This small ring sits at each end of a track wheel's sleeve. It keeps bearings and sleeve together on the bench and spaces the wheel from its mounting plates.

- Sleeve end: ground journal 19.99 mm in diameter, chamfered 0.5 mm. It stops 41.35 mm from the wheel's middle, so that the ring and not the sleeve meets the plate.
- The ring must stay on without a fastener while the wheel is handled.
- Along the axis, from the wheel's middle: the bearing's inner ring ends at 37.85 mm, the mounting plate starts at 42. Leave 0.3 mm of play for the wheel as a whole.
- The bearing's inner ring is 28.6 mm in outside diameter; its seal and outer ring turn and must not be touched.
- The wheel is pushed in edgewise between both plates.
- Afterwards a nut clamps the stack with 14.6 kN.
- Wet and gritty. 7,200 a year.

At 7,200 a year this is bar work: free-cutting steel, turned and parted off in one go.

The space is 42 - 37.85 = 4.15 mm. A length of 4 mm leaves 0.15 at each end, the 0.3 asked for. The bore is 19.94 mm, 0.05 under the journal, so the ring holds by its press fit alone. Its edges are chamfered by 0.3 mm to start on the journal. A zinc layer changes that fit, so the bore's size applies after plating.

The outside is 28 mm, just inside the bearing's inner ring, so it cannot rub on the seal. A 0.8 mm chamfer on both outer edges lets the wheel slide between the plates without catching, and either way round fits.

Against the plate, the chamfers leave a contact ring from 20.5 to 26.4 mm in diameter, 216 mm². Against the bearing it starts only at 22 mm, as the inner ring's 20 mm bore has a 1 mm rounded corner: 167 mm². Under 14.6 kN that is 68 and 87 MPa, which this steel carries easily.

CAD program (CadQuery, mm):

```python
"""Collar. z = 0 is its face on the bearing's inner ring, 37.85 mm from the wheel's middle."""

import cadquery as cq

COLLAR_BORE, COLLAR_D, COLLAR_L, COLLAR_LEAD = 19.94, 28, 4, 0.8  # pressed on the sleeve's ends


collar = (
    cq.Workplane("XY")
    .circle(COLLAR_D / 2)
    .circle(COLLAR_BORE / 2)
    .extrude(COLLAR_L)
    .edges(cq.selectors.RadiusNthSelector(0))
    .chamfer(0.3)
    .edges(cq.selectors.RadiusNthSelector(-1))
    .chamfer(COLLAR_LEAD)
)

result = collar
```
